Design the upper arm of a surgical mouth gag that opens when its handles are squeezed. All positions are from the hinge axis at mid-width.

- Bite: 300 N on molars, centred 30 mm to one side and 29 mm ahead along a jaw that leaves the handle line 23° outward. A 12 mm cheek lies between shank and bite.
- Hinge: the lower arm has a fork 3.3 mm wide, centred 0.4 mm away from the bite side, and its floor passes 4.7 mm from the axis. Its cheeks are 9 mm across, and a 3 mm screw shank passes through.
- Lock: a curved rack, 2 mm thick, is fixed in this handle and pulls with 330 N. Its root is bounded by two 5.9 mm radii, centred 21.4 and 25.4 mm back and 0.5 mm outward, and reaches 6.4 mm outward.

The tool is washed and steamed at 134 °C after each use. Yearly need: 3,000.

Twist decides the hinge: 300 N at 30 mm to the side is 9 Nm, and it passes through the tongue. I make the tongue 3.2 mm thick, which nearly fills the fork, with a 0.5 mm radius across its root and 6 mm gussets in side view. Round recesses of 4.9 mm radius on both sides clear the cheeks by 0.4 mm. The bore is 3.1 mm, to turn on the screw.

The arm is drop forged in 420 stainless, since the hook would waste a large block if milled, and hardened to 48 HRC. The sides are ground to 8 mm.

The rack sits in a pocket 2.1 mm wide. That leaves 0.05 mm a side for nickel braze, which spreads the pull over both faces of the root. Brazing and hardening share one heat, and the tongue's faces are ground afterwards to remove the distortion.

The bite surface is a 17 mm trough with a 2 mm web, a tall flange, a low lip and ten milled flutes that leave eleven ridges.

The model, in FreeCAD:

```python
"""Rack arm."""

import FreeCAD as App
import Part
from FreeCAD import Vector
from math import acos, atan, atan2, cos, degrees, radians, sin, sqrt, tan

HANDLE_ANGLE, JAW_ANGLE = 13, 10  # each handle and each jaw, off the centre line
ARM_LENGTH, TIP_DROOP = 84, 10
ARM_WIDTH = 8
FLAT_START = -16  # the flat sides run out on the shank and on the handle
DRAFT, EDGE_R = 6, 0.6
INNER_GAP = 0.6  # the inner faces pass the hinge axis at this distance
SEAT_X, SEAT_Z, SEAT_SLOPE, SEAT_LENGTH = 56.5, 2.3, 3, 19  # straight part of the bowed inner face
HOOK_X, HOOK_Y, HOOK_R, HOOK_TURN, NECK = -33.3, -13.6, 11.8, 146, 4.2
TIP_ROW = (80.5, 0, 7.8, 5.2, 2.1)
HANDLE_ROWS = [(69, 0, 8.2, 7, 1.9), (56, 0, 8.5, 7.9, 1.9), (43, 0, 9.1, 8.3, 2.3), (30, 0, 9.5, 8, 2.2),
               (18, 0, 9.3, 7.3, 2.3), (7, 0, 9.1, 7, 2.1)]
SHANK_ROWS = [(-5, 0, 8.7, 6.4, 2.1), (-14, 0.1, 7, 5.5, 2.1), (-23, 0.7, 5.6, 4.9, 1.9), (-30, 1.4, 5, 4.8, 1.9)]
HOOK_ROWS = [(20, 0, 4.9, 4.9, 1.8), (48, 0, 4.7, 4.9, 1.8), (76, 0, 4.5, 4.6, 1.7), (104, 0, 4.4, 4, 1.7),
             (128, 0, 4.4, 3.5, 1.7)]
NECK_ROWS = [(0, 0.1, 4.9, 3.2, 1.8), (2.2, 0.4, 6.2, 2.8, 1.7), (3.9, 0.6, 7.9, 2.3, 1.5), (5.2, 0.6, 8.4, 1.8, 1.2)]
PLATE_LENGTH, PLATE_FLOOR, PLATE_BEND, PLATE_FLARE, PLATE_SHIFT = 17, 8.6, 2.6, 20, 0.6
PLATE_WALL = 2  # the thinnest web that a die fills
FLANGE_HEIGHT, LIP_HEIGHT, ARCH_CORNER = 6.2, 2.6, 1  # arches above the bend
PAD_LENGTH, PAD_HEIGHT = 16, 0.5  # forged plain on the floor
FLUTES, FLUTE_PITCH, FLUTE_D, FLUTE_DEPTH, FLUTE_RUN = 10, 1.5, 1.5, 0.4, 7.2  # milled across the pad, they leave the ridges
BOSS_R, RECESS_R, RECESS_CORNER = 4.5, 4.9, 0.8  # the tongue's round root lies outside the cheeks
FORK_SHIFT = 0.4  # away from the plates: their bite prises at the near cheek, which also holds the thread
TONGUE_WIDTH, TONGUE_GUSSET, TONGUE_ROOT_R = 3.2, 6, 0.5  # its thickness, and its radii in side view and across
HINGE_BORE = 3.1
POCKET_SAW_D, POCKET_AT, POCKET_RUN, POCKET_WIDTH = 12, (23.4, 0.5), 4, 2.1  # the root is brazed in here
SPREAD = HANDLE_ANGLE + JAW_ANGLE


def pos(x, y=0, z=0):
    return App.Placement(Vector(x, y, z), App.Rotation())


def rot(x, y, z):
    """Turns about X, then the new Y, then the new Z."""
    turn = (App.Rotation(Vector(1, 0, 0), x) * App.Rotation(Vector(0, 1, 0), y)
            * App.Rotation(Vector(0, 0, 1), z))
    return App.Placement(Vector(0, 0, 0), turn)


JAW = rot(0, SPREAD, 0) * pos(0, 0, INNER_GAP)  # its XY plane is the back of hook and plate


def polar(radius, angle):
    return Vector(radius * cos(radians(angle)), radius * sin(radians(angle)), 0)


def arc(start, middle, end):
    return Part.Arc(start, middle, end).toShape()


def short_arc(centre, start, end):
    """The shorter way round a centre."""
    radius = (start - centre).Length
    middle = centre + ((start + end) * 0.5 - centre).normalize() * radius
    return arc(start, middle, end)


def tangent_arc(start, tangent, end):
    """An arc that leaves its start along a tangent."""
    chord = end - start
    ahead, across = Vector(tangent).normalize(), Vector(chord).normalize()
    middle = start + (ahead + across) * (chord.Length / 2 / (1 + ahead.dot(across)))
    return arc(start, middle, end)


def side_view(outline, width):
    """The solid of a side view that is extruded by width, evenly about the arm's middle."""
    face = Part.Face(Part.Wire(outline))
    face.Placement = pos(0, width / 2) * rot(90, 0, 0)
    return face.extrude(Vector(0, -width, 0))


def on_hook(turn):
    """A place on the hook's centre line; its X points on toward the plate."""
    return JAW * pos(HOOK_X, HOOK_Y) * rot(0, 0, turn) * pos(0, HOOK_R) * rot(0, 0, 180)


PLATE = on_hook(HOOK_TURN) * pos(NECK + PLATE_LENGTH / 2, PLATE_SHIFT)

# side view of the inner face
SEAT, ALONG = Vector(SEAT_X, SEAT_Z, 0), polar(SEAT_LENGTH / 2, -SEAT_SLOPE)
KNUCKLE = polar(INNER_GAP, 90 - SPREAD)
BOW = tangent_arc(SEAT - ALONG, ALONG * -1, KNUCKLE)


def inner_side():
    """All that lies beyond an arm's inner face: flat jaw, round knuckle, bowed handle."""
    front, rear = KNUCKLE + polar(60, 180 - SPREAD), Vector(ARM_LENGTH + 8, -1, 0)
    far_side = [rear, Vector(150, -80, 0), Vector(-100, -80, 0), front, KNUCKLE]
    outline = [
        Part.makeLine(SEAT - ALONG, SEAT + ALONG),
        tangent_arc(SEAT + ALONG, ALONG, rear),
        *Part.makePolygon(far_side).Edges,
        BOW,
    ]
    side = side_view(outline, 120)
    knuckle = [edge for edge in side.Edges if abs(edge.CenterOfMass.Length - INNER_GAP) < 0.01]
    return side.makeFillet(8, knuckle)


def section(place, shift, width, height, radius):
    """A forged section across the X of place: drafted sides, round outer corners."""
    slope = tan(radians(DRAFT))
    foot, top = width / 2 + slope, width / 2 - height * slope
    centre = Vector(top - radius * tan(radians(45 - DRAFT / 2)), height - radius, 0)
    right = [centre + polar(radius, angle) for angle in (DRAFT, 45 + DRAFT / 2, 90)]
    left = [Vector(-p.x, p.y, 0) for p in reversed(right)]
    right_foot, left_foot = Vector(foot, -1, 0), Vector(-foot, -1, 0)
    outline = Part.Wire([
        Part.makeLine(left_foot, right_foot),
        Part.makeLine(right_foot, right[0]),
        arc(*right),
        Part.makeLine(right[2], left[0]),
        arc(*left),
        Part.makeLine(left[2], left_foot),
    ])
    outline.Placement = place * pos(0, shift) * rot(90, 90, 0)
    return outline


def middle_normal(face):
    u0, u1, v0, v1 = face.ParameterRange
    return face.normalAt((u0 + u1) / 2, (v0 + v1) / 2)


def forged_bar():
    """Handle, shank and hook as one flowing bar."""
    forward, tip = rot(0, 0, 180), pos(TIP_ROW[0]) * rot(0, TIP_DROOP, 0)
    sections = [section(tip * forward, *TIP_ROW[1:])]
    sections += [section(pos(x) * forward, *row) for x, *row in HANDLE_ROWS]
    sections += [section(JAW * pos(x) * forward, *row) for x, *row in SHANK_ROWS]
    sections += [section(on_hook(turn), *row) for turn, *row in HOOK_ROWS]
    sections += [section(on_hook(HOOK_TURN) * pos(x), *row) for x, *row in NECK_ROWS]
    bar = Part.makeLoft(sections, True, False, False, 8)

    # round tip
    half = Part.Face(sections[0]).common(Part.makeBox(40, 20, 40, Vector(60, -20, -20))).Faces[0]
    bar = bar.fuse(half.revolve(tip.Base, tip.Rotation.multVec(Vector(0, 0, 1)), 180))

    # the rims of the inner face, which looks down
    bar = bar.cut(inner_side())
    rims = [
        edge
        for face in bar.Faces if middle_normal(face).z < -0.5
        for edge in face.Edges if not isinstance(edge.Curve, Part.Line)
    ]
    return bar.makeFillet(EDGE_R, rims)


def flute():
    """One of the open, round-bottomed grooves between a plate's ridges."""
    radius, end = FLUTE_D / 2, FLUTE_RUN / 2
    middle = polar(radius, 45)
    bottom, top = Vector(0, -end - radius, 0), Vector(0, end + radius, 0)
    outline = Part.Wire([
        arc(bottom, Vector(middle.x, -end - middle.y, 0), Vector(radius, -end, 0)),
        Part.makeLine(Vector(radius, -end, 0), Vector(radius, end, 0)),
        arc(Vector(radius, end, 0), Vector(middle.x, end + middle.y, 0), top),
        Part.makeLine(top, bottom),
    ])
    return Part.Face(outline).revolve(Vector(0, 0, 0), Vector(0, 1, 0), 360)


def tooth_plate():
    """A trough along X, with its flange at +Y, its lip at -Y and a fluted pad on its floor."""
    turn, centre = 90 - PLATE_FLARE, Vector(PLATE_FLOOR / 2, PLATE_BEND, 0)
    foot = centre + polar(PLATE_BEND, -PLATE_FLARE)
    inner_r = PLATE_BEND - PLATE_WALL
    inner_foot = centre + polar(inner_r, -PLATE_FLARE)
    bend = [
        arc(Vector(centre.x, 0, 0), centre + polar(PLATE_BEND, turn / 2 - 90), foot),
        Part.makeLine(foot, inner_foot),
        arc(inner_foot, centre + polar(inner_r, turn / 2 - 90), Vector(centre.x, PLATE_WALL, 0)),
    ]
    profile = Part.Face(Part.Wire([
        *bend,
        Part.makeLine(Vector(centre.x, PLATE_WALL, 0), Vector(-centre.x, PLATE_WALL, 0)),
        *[edge.mirror(Vector(0, 0, 0), Vector(1, 0, 0)) for edge in reversed(bend)],
        Part.makeLine(Vector(-centre.x, 0, 0), Vector(centre.x, 0, 0)),
    ]))
    profile.Placement = pos(-PLATE_LENGTH / 2) * rot(90, 90, 0)
    plate = profile.extrude(Vector(PLATE_LENGTH, 0, 0))

    for spin, height in ((0, FLANGE_HEIGHT), (180, LIP_HEIGHT)):
        corner = Vector(PLATE_LENGTH / 2 - ARCH_CORNER, 0, 0)
        lean = 90 - 2 * degrees(atan((height - ARCH_CORNER) / corner.x))  # where the corner meets the arch
        middle, end = corner + polar(ARCH_CORNER, lean / 2), corner + polar(ARCH_CORNER, lean)
        right, left = Vector(PLATE_LENGTH / 2, 0, 0), Vector(-PLATE_LENGTH / 2, 0, 0)
        far_end = Vector(-end.x, end.y, 0)
        outline = Part.Wire([
            arc(right, middle, end),
            arc(end, Vector(0, height, 0), far_end),
            arc(far_end, Vector(-middle.x, middle.y, 0), left),
            Part.makeLine(left, right),
        ])
        arch = Part.Face(outline).extrude(Vector(0, 0, PLATE_WALL))
        arch.Placement = rot(0, 0, spin) * pos(0, foot.x, foot.y) * rot(turn, 0, 0)
        plate = plate.fuse(arch)

    # both borders of the rim, without the long lines of the trough and the short lines across the rim
    rim = [
        edge for edge in plate.Edges
        if abs(edge.Length - PLATE_LENGTH) > 0.01 and abs(edge.Length - PLATE_WALL) > 0.01
    ]
    plate = plate.makeFillet(EDGE_R, rim)

    pad_width, pad_foot = PLATE_FLOOR + PLATE_BEND, PAD_LENGTH / 2
    pad_top = pad_foot - 2 * PAD_HEIGHT / tan(radians(70))
    low, high = PLATE_WALL - PAD_HEIGHT, PLATE_WALL + PAD_HEIGHT
    pad = Part.makePolygon([
        Vector(-pad_foot, low, 0), Vector(pad_foot, low, 0),
        Vector(pad_top, high, 0), Vector(-pad_top, high, 0), Vector(-pad_foot, low, 0),
    ])
    plate = plate.fuse(side_view(pad.Edges, pad_width))

    level = PLATE_WALL + PAD_HEIGHT - FLUTE_DEPTH + FLUTE_D / 2
    groove = flute()
    for i in range(FLUTES):
        plate = plate.cut(groove.translated(Vector((i - (FLUTES - 1) / 2) * FLUTE_PITCH, 0, level)))
    return plate


def blended_round(radius, foot_radius, up):
    """Side view of a round about the hinge axis that blends into the inner face.

    It bulges into the arm (up = 1) or out of it (up = -1). Returns its edges, from jaw to
    handle, and the points where they meet the inner face.
    """
    reach, rise = radius + foot_radius, up * foot_radius

    # foot on the flat jaw
    normal, gap = polar(1, 90 - SPREAD), INNER_GAP + rise
    jaw_foot = normal * gap + polar(sqrt(reach ** 2 - gap ** 2), 180 - SPREAD)
    jaw_end = jaw_foot - normal * rise

    # foot on the bowed handle
    centre, bow_r = BOW.Curve.Center, BOW.Curve.Radius
    span, bow_reach = centre.Length, bow_r + rise
    turn = acos((reach ** 2 + span ** 2 - bow_reach ** 2) / (2 * reach * span))
    handle_foot = polar(reach, degrees(atan2(centre.y, centre.x) + turn))
    handle_end = centre + (handle_foot - centre) * (bow_r / bow_reach)

    start, end = jaw_foot * (radius / reach), handle_foot * (radius / reach)
    edges = [
        short_arc(jaw_foot, jaw_end, start),
        arc(start, Vector(0, up * radius, 0), end),
        short_arc(handle_foot, end, handle_end),
    ]
    return edges, jaw_end, handle_end


def boss():
    """The tongue before milling: a round end that blends into the inner face."""
    edges, jaw_end, handle_end = blended_round(BOSS_R, TONGUE_GUSSET, -1)
    return side_view(edges + [Part.makeLine(handle_end, jaw_end)], ARM_WIDTH - 2)


def arm():
    """The bar with its sides cut flat, and the tooth plate."""
    bar = forged_bar()
    for y in (-ARM_WIDTH / 2 - 2, ARM_WIDTH / 2):
        bar = bar.cut(Part.makeBox(2 * ARM_LENGTH, 2, 40, Vector(FLAT_START, y, -20)))
    plate = tooth_plate()
    plate.Placement = PLATE
    return bar.fuse(plate)


def cheek_room():
    """What is milled away on each side of the tongue."""
    edges, jaw_end, handle_end = blended_round(RECESS_R, RECESS_CORNER, 1)
    centre, bow_r = BOW.Curve.Center, BOW.Curve.Radius
    left = KNUCKLE + polar(3 * BOSS_R, 180 - SPREAD)
    right = centre + polar(bow_r, degrees(acos((3 * BOSS_R - centre.x) / bow_r)))
    below = Part.makePolygon([
        right, Vector(right.x, -2 * BOSS_R, 0), Vector(left.x, -2 * BOSS_R, 0), left, jaw_end,
    ])
    return side_view(edges + [short_arc(centre, handle_end, right)] + below.Edges, ARM_WIDTH)


part = arm().fuse(boss())

for side in (1, -1):
    room = cheek_room()
    root = max(room.Faces, key=lambda face: side * face.CenterOfMass.y)
    room = room.makeFillet(TONGUE_ROOT_R, root.Edges)
    part = part.cut(room.translated(Vector(0, FORK_SHIFT - side * (TONGUE_WIDTH + ARM_WIDTH) / 2, 0)))

part = part.cut(Part.makeCylinder(HINGE_BORE / 2, 2 * ARM_WIDTH, Vector(0, -ARM_WIDTH, 0), Vector(0, 1, 0)))

pocket_at, saw_r = Vector(*POCKET_AT, 0), POCKET_SAW_D / 2
run, rise = Vector(POCKET_RUN / 2, 0, 0), Vector(0, saw_r, 0)
pocket = [
    Part.makeLine(pocket_at - run + rise, pocket_at + run + rise),
    arc(pocket_at + run + rise, pocket_at + run + Vector(saw_r, 0, 0), pocket_at + run - rise),
    Part.makeLine(pocket_at + run - rise, pocket_at - run - rise),
    arc(pocket_at - run - rise, pocket_at - run - Vector(saw_r, 0, 0), pocket_at - run + rise),
]
part = part.cut(side_view(pocket, POCKET_WIDTH))

result = part.removeSplitter()
Part.show(result)
```
